This cover closes the service opening in the leaning side of a chocolate spinning machine, behind which the fans are reached. It sits on a welded steel frame, 430 mm wide and 485 mm high, that stands 14 mm proud of the wall. The frame has six M5 nuts, at 199 mm to each side of its middle, at mid height and 194.5 mm above and below. An earth wire ends at the cover's inside, 60 mm right of the middle and 150 mm below it, seen from outside. Chocolate splashes on it, it is wiped daily, and it comes off for service. One a machine, 20 a year.

Splashes should run off the joint, so I make the door a shallow lid that reaches over the frame instead of a flat plate on top of it. It is 304 stainless, 1.21 mm thick, laser cut and folded on all four sides: paint would wear off under daily wiping and at the screws.

The frame can only be welded to the wall from outside, and a 3 mm fillet is still 2.2 mm high where the rim comes down. A lid 14 mm deep, like the frame, would leave its rim only 1.2 mm clear of the wall and ride on the weld, 1 mm short of its seat. So the lid is 10 mm deep over all, which leaves its rim 5.2 mm clear of the wall and 3 mm clear of the weld, and still reaches 8.8 mm over the frame. It has 0.8 mm of play round the frame. The six screw holes are 6.6 mm for M5, which is also 0.8 mm a side, so a welded frame that is slightly out still takes every screw. The rims stop 0.3 mm short of each other at the corners and need no weld. A 5 mm hole takes a pressed-in stud for the earth wire.

The part in build123d (millimetres):

```python
"""Left door, seen from inside: z = 0 is its outer face, the rims point to the wall along +z, y runs up, and x runs to the left as seen from outside."""

from math import cos, radians, sin
from build123d import *

CLEARANCE = {4: 4.5, 5: 5.5, 6: 6.6, 8: 9.0, 10: 11.0, 12: 14.0, 16: 16.5, 22: 22.5}
STUD_D = 5
COLLAR_W = 430
DOOR_SCREW_IN = 16
LEFT_COLLAR = (485, 14)         # length, depth
LID_T, LID_R, LID_RIM, LID_PLAY = 1.21, 1.5, 10, 0.8    # the rim stays clear of the frame's weld to the wall
CORNER_GAP = 0.3
LEFT_EARTH = (60, -150)


def bent_section(legs, thickness, radius):
    """The section of a bent strip in the XZ plane. legs: straight, angle, straight ...; it starts along +x with its underside on z = 0."""
    at, heading, under, over = Vector(0, 0, 0), 0, [], []

    def up(angle):
        return Vector(-sin(radians(angle)), 0, cos(radians(angle)))

    for k, step in enumerate(legs):
        if k % 2 == 0:
            to = at + up(heading - 90) * step
            under.append(Edge.make_line(at, to))
            over.append(Edge.make_line(at + up(heading) * thickness, to + up(heading) * thickness))
        else:
            reach = radius + thickness if step > 0 else -radius
            centre, turns = at + up(heading) * reach, (heading, heading + step / 2, heading + step)
            under.append(Edge.make_three_point_arc(*(centre - up(a) * reach for a in turns)))
            over.append(Edge.make_three_point_arc(*(centre - up(a) * (reach - thickness) for a in turns)))
            heading += step
            to = centre - up(heading) * reach
        at = to
    ends = [Edge.make_line((0, 0, 0), (0, 0, thickness)), Edge.make_line(at, at + up(heading) * thickness)]
    return Face(Wire(under + over + ends))


def door_screws(length):
    return [(u * (COLLAR_W / 2 - DOOR_SCREW_IN), v * (length / 2 - 3 * DOOR_SCREW_IN)) for u in (-1, 1) for v in (-1, 0, 1)]


def lid_size(length):
    return COLLAR_W + 2 * (LID_PLAY + LID_T), length + 2 * (LID_PLAY + LID_T)


UP = (Align.CENTER, Align.CENTER, Align.MIN)


def pan(width, length, depth, thickness, radius):
    """A sheet with four flanges folded up; they stop just short of each other at the corners, where a small notch is left between the folds."""
    bend = radius + thickness
    with BuildPart() as part:
        Box(width - 2 * bend, length - 2 * bend, thickness, align=UP)
        for turn, across, along in ((0, width, length), (90, length, width), (180, width, length), (270, length, width)):
            side = Rot(0, 0, turn)
            extrude(side * Pos(across / 2 - bend - 1, 0) * bent_section([1, 90, 1], thickness, radius), along / 2 - bend, both=True)
            with Locations(side * Pos(across / 2 - thickness / 2, 0, bend)):
                Box(thickness, along - 2 * (thickness + CORNER_GAP), depth - bend, align=UP)
    return part.part


with BuildPart() as part:
    add(pan(*lid_size(LEFT_COLLAR[0]), LID_RIM, LID_T, LID_R))
    with Locations(*door_screws(LEFT_COLLAR[0])):
        Hole(CLEARANCE[6] / 2)
    with Locations((-LEFT_EARTH[0], LEFT_EARTH[1])):
        Hole(STUD_D / 2)

result = part.part
```
